A servo motor's stator core, 54 mm long, is built from identical sheets, and this is the sheet. All sizes are about the motor's axis. The core is shrunk into an aluminium frame bored to 158 mm, which reaches 85 °C in service and must still hold a peak torque of 28.7 N m. Inside turns an eight-pole magnet rotor 94.8 mm across, which may sit 0.1 mm off centre; at 3,000 r/min its field alternates at 200 Hz. Twelve coils, one to a tooth, are wound in place by a needle that needs a lane 5 mm wide into every slot. A 3 mm spring pin through the top of the frame fixes the core's angle, and the stacking fixture needs three such places. A year's motors use 2.16 million sheets.

Over two million sheets a year call for a progressive die, here in M400-50A strip 0.5 mm thick, so 108 make the core. That thickness is reasonable at 200 Hz.

The outside is 158.22 mm. Between 20 and 85 °C the aluminium outgrows the steel by 158 × 11×10⁻⁶ × 65 = 0.11 mm, so about half of the 0.22 mm grip remains. The 96 mm bore leaves 0.6 mm to the rotor, and still 0.5 mm when the rotor sits off centre.

The teeth are 15 mm wide. The ring behind the slots is 7.9 mm at its narrowest, a little over half a tooth, because each tooth's flux splits both ways there. Slot mouths of 5.2 mm let the needle in.

Three notches, 3.05 mm wide and about 2 mm deep, take the pin and the fixture. Each sits behind the middle of a tooth, where there is iron to spare.

The part in CadQuery (millimetres):

```python
"""Stator lamination."""

from math import cos, radians, sin
import cadquery as cq

stator_d = 158
stator_bore = 96
sheet_t = 0.5
shrink_fit = 0.22  # still grips in the hot frame; a spring pin clocks the stack
notch_w = 3.05
notch_depth = 2
teeth, tooth_w, slot_top, slot_floor, slot_mouth = 12, 15, 51, 68.8, 5.2
stator_clock = 120  # degrees by which the core is turned in the frame; the notches allow for it

notch_angles = [90 - stator_clock + 120 * k for k in range(3)]  # clock the stack in its fixtures; the top one takes the stator pin


def slot_outline():
    """A slot that lies along +X."""
    half = radians(180 / teeth)

    def beside_tooth(u, v):
        """From a tooth's frame into the frame of the slot beside it."""
        return u * cos(half) + v * sin(half), v * cos(half) - u * sin(half)

    shoe = (slot_top * sin(half) - slot_mouth / 2) / cos(half)
    flank = [(stator_bore / 2 - 1, -slot_mouth / 2), beside_tooth(slot_top, shoe), beside_tooth(slot_top, tooth_w / 2), beside_tooth(slot_floor, tooth_w / 2)]
    return [*flank, (slot_floor / cos(half), 0), *((x, -y) for x, y in reversed(flank))]


sheet = cq.Workplane("XY").circle((stator_d + shrink_fit) / 2).circle(stator_bore / 2).extrude(sheet_t)

slot = cq.Workplane("XY").polyline(slot_outline()).close().extrude(sheet_t)
for k in range(teeth):
    sheet = sheet.cut(slot.rotate((0, 0, 0), (0, 0, 1), (180 + 360 * k) / teeth))

notch = cq.Workplane("XY").center(stator_d / 2, 0).rect(2 * notch_depth, notch_w).extrude(sheet_t)
for angle in notch_angles:
    sheet = sheet.cut(notch.rotate((0, 0, 0), (0, 0, 1), angle))

result = sheet
```
